Two camera pods hang on one shaft through a robot's head, each pressing with 100 N in a jolt at 160 mm from the middle. Positions count from the middle, minus toward the drive. Bearings of 25 x 42 x 9 start at ±73 mm; the one at minus locates the shaft both ways, the other floats. Seal lips for 25 mm run at 83 to 88 mm. A worm wheel, bore 30 mm with an 8 mm keyway, fills −72 to −48.5 mm and gives up to 8 N m. A stop ring, 8 mm wide with a 30.4 mm bore, sits at +67.5 mm. The pods' 25 mm sockets start at ±89.5 mm and bottom at ±104 mm, with M6 set screws at ±97 mm. A 4 mm lead with an M8 plug must run from the middle into each pod, out of the rain. 100 a year.

Leads inside and seals outside call for a hollow, rustproof shaft, so I turn it from 303 stainless, 208 mm long. It has a 15 mm bore for lead and plug, and a 30 x 12 mm window in one wall at the middle, where the leads enter. The leads rub on the window's edges whenever the pods tilt, and sharp ones would cut into them, so I round the edges to 1 mm, inside and out.

The ends are 25 mm for bearings, seals and pods. Between the bearings it is 30 mm, which gives their inner rings a shoulder. A 34 mm collar stops the wheel at −48.5 mm, and a keyseat takes its torque.

At the drive end a groove, 24 mm in diameter and 0.8 mm wide, takes a thin spiral ring that holds the bearing from outside. It is the weakest section near a pod: 100 N × 78 mm / 1,150 mm³ = 7 MPa.

Flats 1 mm deep under the set screws keep pods and stop ring at their angle. A 21 mm step at each end seats an O-ring against the pod's socket.

The part in FreeCAD (millimetres):

```python
"""Tilt shaft."""

import FreeCAD as App
import Part
from FreeCAD import Vector

KEYS = {5: (5, 3, 14), 6: (6, 3.5, 16), 8: (7, 4, 14)}  # DIN 6885 by width: height, depth in the shaft, length
KEY_GRIP = 0.02  # a P9 seat
B6905 = (25, 42, 9)
CORD = 1.5
RING_SET = 0.8
UP = Vector(0, 0, 1)
LEFT = Vector(1, 0, 0)
GEAR_W = 10
GEAR_BORE = 30
GEAR_KEY = 8
GEAR_KEY_Z = -7
GEAR_FRONT = GEAR_W / 2 + 1.5
BRACKET_LOW = -25
HEAD_X = 88
END_T = 8
END_IN = HEAD_X - END_T
END_BOSS_H = 7
CLIP_25 = (24, 0.64, 0.8)
CLIP_25_PLAY = 0.06
SHAFT_SHOULDER, SHAFT_END, SHAFT_BORE, SHAFT_COLLAR = END_IN - END_BOSS_H, 104, 15, (34, 6)
SHAFT_WINDOW, SHAFT_FLAT, SET_SCREW_X, SHAFT_RING = (30, 12), (10, 1), 97, 21
WINDOW_EDGE = 1  # radius, inside and out: the leads rub here as the pods tilt
SHAFT_GROOVE = SHAFT_SHOULDER + B6905[2] + CLIP_25[1] + CLIP_25_PLAY  # its outer flank
TILT_GEAR_X = END_IN + BRACKET_LOW
TRIP_T = 8
TRIP_X = SHAFT_SHOULDER - 1.5 - TRIP_T / 2


def groove(radius, to, z0, z1):
    return [(radius, z0), (to, z0), (to, z1), (radius, z1)]


COLLAR_Z = GEAR_FRONT - TILT_GEAR_X
SHAFT_STEP = SHAFT_END - RING_SET * CORD
TILT_SHAFT = [(SHAFT_BORE / 2, -SHAFT_END, 1), (SHAFT_RING / 2, -SHAFT_END), (SHAFT_RING / 2, -SHAFT_STEP), (B6905[0] / 2, -SHAFT_STEP, 0.5),
              *groove(B6905[0] / 2, CLIP_25[0] / 2, -SHAFT_GROOVE, CLIP_25[2] - SHAFT_GROOVE), (B6905[0] / 2, -SHAFT_SHOULDER), (GEAR_BORE / 2 - 0.01, -SHAFT_SHOULDER, 0.5),
              *groove(GEAR_BORE / 2 - 0.01, SHAFT_COLLAR[0] / 2, COLLAR_Z, COLLAR_Z + SHAFT_COLLAR[1]), (GEAR_BORE / 2 - 0.01, SHAFT_SHOULDER, 0.5), (B6905[0] / 2, SHAFT_SHOULDER),
              (B6905[0] / 2, SHAFT_STEP, 0.5), (SHAFT_RING / 2, SHAFT_STEP), (SHAFT_RING / 2, SHAFT_END), (SHAFT_BORE / 2, SHAFT_END, 1)]


def section(corners):
    """A turned section through corners (x, z), each with a chamfer as a third number, ready to be revolved about z."""
    points = []
    for i, (x, z, *size) in enumerate(corners):
        corner = Vector(x, 0, z)
        if size:
            for other in (corners[i - 1], corners[(i + 1) % len(corners)]):
                along = Vector(other[0], 0, other[1]) - corner
                points.append(corner + along * (size[0] / along.Length))
        else:
            points.append(corner)
    return Part.Face(Part.makePolygon(points + points[:1]))


def keyseat(width, shaft, z):
    """A DIN 6885 seat, on the shaft's +x side."""
    return slot(KEYS[width][2], width - KEY_GRIP, shaft / 2 - KEYS[width][1], z).extrude(LEFT * (shaft / 2))


def slot(length, width, x, z):
    """A face across x, with its length along z."""
    r = width / 2
    z0, z1 = z - length / 2 + r, z + length / 2 - r
    a, b, c, d = Vector(x, -r, z0), Vector(x, -r, z1), Vector(x, r, z1), Vector(x, r, z0)
    return Part.Face(Part.Wire([
        Part.LineSegment(a, b).toShape(),
        Part.Arc(b, Vector(x, 0, z1 + r), c).toShape(),
        Part.LineSegment(c, d).toShape(),
        Part.Arc(d, Vector(x, 0, z0 - r), a).toShape(),
    ]))


def block(x0, x1, y0, y1, z0, z1):
    return Part.makeBox(x1 - x0, y1 - y0, z1 - z0, Vector(x0, y0, z0))


# the surfaces' seam lies opposite the window, clear of its rounded edges
shaft = section(TILT_SHAFT).rotated(Vector(0, 0, 0), UP, 180).revolve(Vector(0, 0, 0), UP, 360)
shaft = shaft.cut(keyseat(GEAR_KEY, GEAR_BORE, GEAR_KEY_Z - TILT_GEAR_X))
shaft = shaft.cut(slot(*SHAFT_WINDOW, 0, 0).extrude(LEFT * GEAR_BORE))
rims = [e for e in shaft.Edges if e.CenterOfMass.x > 0 and abs(e.CenterOfMass.z) < SHAFT_WINDOW[0] / 2 + 1 and e.BoundBox.ZLength > 1]
shaft = shaft.makeFillet(WINDOW_EDGE, rims)
for z, d in ((-SET_SCREW_X, B6905[0]), (SET_SCREW_X, B6905[0]), (TRIP_X, GEAR_BORE)):
    shaft = shaft.cut(block(d / 2 - SHAFT_FLAT[1], d, -d, d, z - SHAFT_FLAT[0] / 2, z + SHAFT_FLAT[0] / 2))

result = shaft
Part.show(result)
```
